Sensor wiring in the side of a robot tool changer has to stay dry under coolant splash and oil mist, at -35 to 80 °C. This part seals the cover plate over it. 300 a year.

Sizes are from the centre of the recess that holds it:
- The recess is 48.5 x 30 mm with 4.5 mm corner radii. Its floor is mostly open pockets; the rim left to seal on is 1.75 mm wide at the narrowest place.
- The cover plate rests on metal beyond the recess's +x end and should lie 0.8 mm above the rim.
- A connector's M16 tail passes through at (-12.25, 0).
- One M3 cover screw passes through at (4.75, 0), into floor that is left between the pockets. On two sides a pocket begins 3 mm from the screw's centre. The other screws lie outside the recess.
- The fitter opens the cover to set the sensors, so the gasket must come out and go back.

The 0.8 mm gap sets the thickness: a standard 1 mm sheet is squeezed by 20%. The cover has its metal stop at one end only, so further along the screw through the gasket sets the squeeze and must not be overtightened. NBR stands the oil and the 80 °C, but common grades stiffen near -30 °C, so the sheet must be a low-temperature grade, rated to -35 °C or below.

It is laser cut from sheet, which needs no die. The outline is 48.1 x 29.6 mm, 0.2 mm short of the recess all round, so that it drops in flat. On the narrowest part of the rim that leaves about 1.55 mm of sealing width. Round the screw it is less still: splash can creep down past the screw's head, and from the edge of the hole to the nearest pockets there is only 3 - 3.4 / 2 = 1.3 mm. These are the weak spots, and a nick at either will leak.

The sheet stays whole over the pockets instead of being cut to a thin frame, so it keeps its shape when it is taken out and put back. It has only two holes: 16.5 mm for the connector tail and 3.4 mm for the screw.

The model, in CadQuery:

```python
"""Sensor gasket."""

import cadquery as cq

M16_D = 16
GLAND_X, GLAND_LENGTH, GLAND_WIDTH, GLAND_CORNER = -17.75, 48.5, 30, 4.5
GASKET_T = 1  # free
SENSOR_SCREW_X, SENSOR_SOCKET_X = -13, -30
CLEAR = {2.5: 2.7, 3: 3.4, 4: 4.5, 5: 5.5, 6: 6.6}
LID_GAP = 0.4

SENSOR_GASKET_HOLES = [
    ((SENSOR_SOCKET_X - GLAND_X, 0), M16_D + 0.5),
    ((SENSOR_SCREW_X - GLAND_X, 0), CLEAR[3]),
]

part = (
    cq.Workplane("XY")
    .rect(GLAND_LENGTH - LID_GAP, GLAND_WIDTH - LID_GAP)
    .extrude(-GASKET_T)
    .edges("|Z")
    .fillet(GLAND_CORNER - LID_GAP / 2)
)
for at, d in SENSOR_GASKET_HOLES:
    part = part.pushPoints([at]).hole(d)

result = part
```
